An encoder rides on the rear end of a motor shaft, and its body must be kept from turning without being forced sideways or lengthwise. The body is 36 mm across, with two M2.5 threaded pads facing outward at radius 18.5, top and bottom. Two fixed posts with M3 threads end in the plane of the pads' axes, at radius 23.5, left and right. Measured forward from that plane, the encoder's front is at 5.5 and a fixed hub begins at 10; a 9 mm shaft runs through the middle. A cover leaves 27.6 mm of radius. The shaft shifts lengthwise by about 0.1 mm against the posts as the motor warms, and turns with slight runout at up to 5,000 rpm. Supply 10,000 a year.

It has to be stiff in one direction and soft in the others, which thin sheet does well. I stamp and bend it from 0.4 mm hard 301 stainless.

A flat ring, 33 mm outside and 22 mm inside, lies in the gap between encoder and hub. Four legs, 12 mm wide, bend back from it. Two end in feet on the posts. The other two, at right angles to them, lie flat against the encoder's pads.

Each pair of legs gives across its thickness, at an estimated 230 to 400 N/mm, so the two pairs between them follow runout in any direction. Against turning, every leg is loaded across its 12 mm width and stays stiff. Lengthwise the ring itself flexes. I expect about 30 N/mm there, still to be tested, so 0.1 mm of shift loads the encoder with only some 3 N.

Bends have a 1.6 mm inside radius, four times the thickness.

The model, in CadQuery:

```python
"""Tether. Holds the encoder's body against turning. Two legs stand on the fixed posts and two, at right angles, carry the encoder:
each pair gives sideways in one direction, and the ring gives along the axis.
Here z = 0 is the ring's front face and z runs to the rear, so the plane of the pads' axes is z = LEG_H = 7.5; the posts lie on x, the pads on y.
POST_END and TETHER_AT are places along the shaft, counted from the motor's mounting face and negative to the rear."""

import cadquery as cq

CLEAR = {2.5: 2.9, 3: 3.4}
POST_R = 23.5
POST_END = -125
TETHER_T, TETHER_OD, TETHER_ID, TETHER_AT = 0.4, 33, 22, -117.5  # 330 N m/rad; 230 and 400 N/mm sideways, 30 along the axis
LEG_AT, LEG_W, LEG_BEND, LEG_END, LEG_CORNER = 18.5, 12, 1.6, 3.2, 3
LEG_H = TETHER_AT - POST_END


def tether_ring(to_posts, to_encoder):
    """The tether's ring in the flat, with its two pairs of arms reaching so far."""
    return (
        cq.Workplane("XY").circle(TETHER_OD / 2).extrude(TETHER_T)
        .union(cq.Workplane("XY").rect(2 * to_posts, LEG_W).extrude(TETHER_T))
        .union(cq.Workplane("XY").rect(LEG_W, 2 * to_encoder).extrude(TETHER_T))
        .edges("|Z").filter(lambda e: e.Center().Length < TETHER_OD / 2 + 0.01).fillet(1)
        .cut(cq.Workplane("XY").circle(TETHER_ID / 2).extrude(TETHER_T))
    )


root, outside, toe = LEG_AT - LEG_BEND, LEG_AT + TETHER_T, POST_R + LEG_END
bend = LEG_BEND + TETHER_T  # radius on the outside of a bend

post_leg = (
    cq.Workplane("XZ")
    .moveTo(root - 1, 0)
    .lineTo(root, 0)
    .tangentArcPoint((bend, bend))
    .lineTo(outside, LEG_H - LEG_BEND)
    .tangentArcPoint((LEG_BEND, LEG_BEND))
    .lineTo(toe, LEG_H)
    .lineTo(toe, LEG_H + TETHER_T)
    .lineTo(outside + LEG_BEND, LEG_H + TETHER_T)
    .tangentArcPoint((-bend, -bend))
    .lineTo(LEG_AT, bend)
    .tangentArcPoint((-LEG_BEND, -LEG_BEND))
    .lineTo(root - 1, TETHER_T)
    .close()
    .extrude(LEG_W / 2, both=True)
    .edges(">X").edges("|Z").fillet(LEG_CORNER)
)
encoder_leg = (
    cq.Workplane("XZ")
    .moveTo(root - 1, 0)
    .lineTo(root, 0)
    .tangentArcPoint((bend, bend))
    .lineTo(outside, LEG_H + LEG_END)
    .lineTo(LEG_AT, LEG_H + LEG_END)
    .lineTo(LEG_AT, bend)
    .tangentArcPoint((-LEG_BEND, -LEG_BEND))
    .lineTo(root - 1, TETHER_T)
    .close()
    .extrude(LEG_W / 2, both=True)
    .edges(">Z").edges("|X").fillet(LEG_CORNER)
)

part = tether_ring(root, root)
for angle, leg in zip(range(0, 360, 90), 2 * [post_leg, encoder_leg]):
    part = part.union(leg.rotate((0, 0, 0), (0, 0, 1), angle))

post_holes = cq.Workplane("XY").pushPoints([(POST_R, 0), (-POST_R, 0)]).circle(CLEAR[3] / 2).extrude(2 * LEG_H)
encoder_holes = cq.Workplane("XZ", origin=(0, 0, LEG_H)).circle(CLEAR[2.5] / 2).extrude(POST_R, both=True)

result = part.cut(post_holes).cut(encoder_holes)
```
